The lift ram of a pallet truck stands on a steel deck, and a pair of these parts holds its foot pin.

Datum: the pin's axis, which runs across the truck.

- Pin: 25 mm, sliding in by hand. It is secured by a small plate whose M6 screw sits 22 mm straight above the axis, on either side of the ram.
- The ram's eye between the pair is 64 mm wide; each part's inner face is 33 mm from the ram's middle.
- The deck's top is 34 mm below the axis, and its rear edge 32 mm behind it.
- The ram pushes down with 27.5 kN at the relief valve's setting, shared by the two. It never pulls.
- The barrel rocks slightly as the load rises.
- 600 a year.

Each part takes 13.75 kN straight down into the deck, so a plain upright plate does the job. I cut it by laser from 12 mm S355 and weld it on.

- **Bearing:** 13,750/(25 x 12) = 46 MPa under the pin, modest for a pin that hardly turns.
- **Foot:** 56 mm long, which leaves 4 mm of deck behind it for the weld. The push spreads to 13,750/(56 x 12) = 20 MPa.
- **Top:** 30 mm above the axis with 26 mm corners. That leaves room for the M6 thread at 22 mm, with 6.5 mm of steel between thread and bore.

Both parts are tapped, though only one thread is used, so they are identical and can't be mixed up.

Welding pulls plates out of line. The 25 mm bores are therefore reamed through the pair afterwards, and a 0.5 mm lead-in at each face lets the pin enter by hand.

The part in FreeCAD (millimetres):

```python
"""Ram lug."""

import FreeCAD as App
import Part
from FreeCAD import Vector

PIN_D = 25
LUG_T = 12
KEEPER_R = 22
KEEPER_THREAD = 6
RAM_FOOT_Z = 340
DECK_Z = 286
DECK_T = 20
DECK_TOP = DECK_Z + DECK_T
LEAD_IN = 0.5


def bore(d, length):
    """The room of a reamed hole from z = 0 up, with a lead-in at both ends."""
    r = d / 2
    lower = Part.makeCone(r + LEAD_IN, r, LEAD_IN)
    middle = Part.makeCylinder(r, length - 2 * LEAD_IN, Vector(0, 0, LEAD_IN))
    upper = Part.makeCone(r, r + LEAD_IN, LEAD_IN, Vector(0, 0, length - LEAD_IN))
    return lower.multiFuse([middle, upper]).removeSplitter()


bottom = DECK_TOP - RAM_FOOT_Z
top = 30
thickness = LUG_T

lug = Part.makeBox(2 * 28, top - bottom, thickness, Vector(-28, bottom, 0))
top_corners = [
    e for e in lug.Edges
    if abs(e.CenterOfMass.y - top) < 1e-6 and abs(e.CenterOfMass.z - thickness / 2) < 1e-6
]
lug = lug.makeFillet(26, top_corners)

keeper_hole = Part.makeCylinder(KEEPER_THREAD / 2, thickness + 2, Vector(0, KEEPER_R, -1))
lug = lug.cut(keeper_hole)
lug = lug.cut(bore(PIN_D, thickness))

result = lug.removeSplitter()
Part.show(result)
```
